- Job: one of a pair of ears that hold an eye of a rear spring damper on a 480 kg off-road rover.
- The damper's eye is 24 mm wide and takes an M10 bolt. The ears stand 24.4 mm apart.
- The bolt's axis is 30 mm from the flat tube face on which the ear stands. The same ear serves at the frame and on the wishbone.
- Load at full bump: 3.9 kN along the damper, shared by two ears. The damper then leans up to 25° from the tube face's normal, in the plane of the ear.
- Salt-free snow, -40 °C.
- 16 a year.

Each ear takes 1.95 kN. The lean matters more than the push: 1.95 kN x sin 25° x 30 mm bends the foot with about 25 N m.

A flat ear, laser cut from 5 mm S355, is enough. Its foot is 22 mm wide, so bending gives 61 MPa and the direct push 16 MPa, about 77 MPa in all. That leaves a factor above four for hard landings on the bump stop.

The ear widens toward the bolt, to about 30 mm across the 10.3 mm hole, and the head is rounded at 12 mm. The hole's 0.3 mm of play lets the bolt pass two ears that were welded on separately. There are no bends, and the ear is coated after welding.

CAD program (FreeCAD, mm):

```python
"""Damper lug. The origin lies on the bolt's axis; the foot, on the tube face, is at y = -30."""

import FreeCAD as App
import Part
from FreeCAD import Vector

LUG_T = 5
LUG_RISE = 30

points = [
    Vector(11, -LUG_RISE, 0),
    Vector(17, 16, 0),
    Vector(-17, 16, 0),
    Vector(-11, -LUG_RISE, 0),
]
outline = Part.Face(Part.makePolygon(points + points[:1]))
lug = outline.extrude(Vector(0, 0, LUG_T))

# The two upright edges at the top corners
corners = [e for e in lug.Edges if abs(e.CenterOfMass.x) > 16.9 and e.CenterOfMass.y > 15.9]
lug = lug.makeFillet(12, corners)

lug = lug.cut(Part.makeCylinder(10.3 / 2, LUG_T))

result = lug
Part.show(result)
```
